This is the sliding foot at the tail of a small indoor robot, and a wearing part. It runs on vinyl, wood and paper, crosses the edges of tape, and moves in every direction, sideways too when the robot spins.

Datum: the underside of the bracket's foot.
- The foot is 17 x 14 mm and 5 mm thick. It has a seat 8.4 mm across and 2.2 mm deep, and a 3.4 mm hole through its middle.
- An M3 screw comes down through that hole and ends 5 mm below the datum.
- The floor is 13 mm below the datum.

The load is 12 N at most, at up to 0.22 m/s. We build 200 robots a year with one each.

It must slide easily and wear slowly, and acetal does both on ordinary floors without grease. The part is round, so I turn it from bar; 200 a year wouldn't pay for a mould.

The lower end is a half ball of 7 mm radius. It slides the same way in all directions and rides up over tape edges. The diameter of 14 mm equals the foot's depth, so the shoulder is supported all round except at the seat.

A spigot 8 mm across and 2 mm high sits in the seat with 0.2 mm of play all round and shares the side load with the screw. The M3 thread starts at the spigot's top and is 8 mm deep, of which the screw uses 7. The drilled hole goes 10.5 mm deep, which leaves 4.5 mm of acetal below it to wear.

The model, in FreeCAD:

```python
"""Drag button. z = 0 is the shoulder under the bracket's foot."""

import math

import FreeCAD as App
import Part
from FreeCAD import Vector

M3 = 3
M3_CORE = 2.5
DRAG_D, DRAG_H, SPIGOT_D, SPIGOT_H, DRAG_CHAMFER = 14, 13, 8, 2, 0.4
DRAG_THREAD, DRAG_DRILLED = 8, 10.5

r, s, c = DRAG_D / 2, SPIGOT_D / 2, DRAG_CHAMFER
points = [(0, -DRAG_H), (0, SPIGOT_H), (s - c, SPIGOT_H), (s, SPIGOT_H - c), (s, 0), (r - c, 0), (r, -c), (r, r - DRAG_H)]
outline = Part.makePolygon([Vector(x, 0, z) for x, z in points])
h = r * math.sqrt(0.5)
dome = Part.Arc(Vector(r, 0, r - DRAG_H), Vector(h, 0, r - DRAG_H - h), Vector(0, 0, -DRAG_H)).toShape()
profile = Part.Face(Part.Wire(outline.Edges + [dome]))
button = profile.revolve(Vector(0, 0, 0), Vector(0, 0, 1), 360)

thread = Part.makeCylinder(M3 / 2, DRAG_THREAD, Vector(0, 0, SPIGOT_H - DRAG_THREAD))
drilled = Part.makeCylinder(M3_CORE / 2, DRAG_DRILLED, Vector(0, 0, SPIGOT_H - DRAG_DRILLED))
button = button.cut(thread).cut(drilled)

result = button
Part.show(result)
```
